An unmanned aircraft of about 10.9 kg lands on rough grass on two of these runners, each bolted to the outside of a sprung metal foot, with up to 190 N on each; a year's build takes 120. From the front one of two M4 screws, which are 20 mm apart on a level line, the foot reaches 8 mm forward, 28 mm aft and 9 mm down, and the ground should lie at least 20 mm below. The centre of gravity is 182 mm ahead of that screw, but only 19 mm ahead with the battery out, when the aircraft must still not tip onto its tail.

A runner slides, wears and gets replaced, so it should be a plain slab without inserts. Acetal slides well and takes up no water to speak of. At 12 mm thick it can be laser-cut to outline, with the two 4.5 mm screw holes drilled afterwards.

The front rises at 45° so that it rides over tufts. The sole is an arc of radius 30 mm with its lowest point 22 mm under the screws, which leaves 13 mm to wear away before the metal foot touches.

That lowest point is about 13 mm behind the front screw, so it stands 32 mm behind the centre of gravity even without the battery. From there a heel runs on to 58 mm behind the screw, rising at 8°. If someone leans on the tail, the contact moves aft along the heel and resists the tipping. The outline is flat and symmetric through its thickness, so one part fits either side.

The model, in OpenSCAD:

```openscad
// Skid. A runner that is changed when it is worn. Its heel keeps the aircraft from tipping back when the battery is out.
// It is drawn from the side, with x aft and y up; the front screw is at (272, -112).

$fn = 96;

M4_CLEAR = 4.5;
SKID = 12;  // a runner from the side
SKID_LINE = [[238, -100], [274, -136], [330, -128], [330, -100]];
SKID_RADII = [2, 30, 8, 3];
SKID_SCREWS = [[272, -112], [292, -112]];
ARC_STEPS = 24;

function unit(v) = v / norm(v);

// The arc that rounds corner b, on the way from a to c with a turn to the left.
function corner_arc(a, b, c, radius) =
    let (
        way = unit(b - a),
        next = unit(c - b),
        turn = atan2(cross(way, next), way * next),
        centre = b - way * radius * tan(turn / 2) + [-way.y, way.x] * radius,
        start = atan2(way.y, way.x) - 90
    )
    [for (i = [0 : ARC_STEPS])
        let (angle = start + turn * i / ARC_STEPS)
        centre + radius * [cos(angle), sin(angle)]];

// A convex polygon, counterclockwise, with a radius at each corner.
module rounded(corners, radii) {
    n = len(corners);
    polygon([
        for (k = [0 : n - 1])
            each corner_arc(corners[(k + n - 1) % n], corners[k], corners[(k + 1) % n], radii[k])
    ]);
}

module skid() {
    linear_extrude(height = SKID)
        difference() {
            rounded(SKID_LINE, SKID_RADII);
            for (screw = SKID_SCREWS)
                translate(screw)
                    circle(d = M4_CLEAR);
        }
}

skid();
```
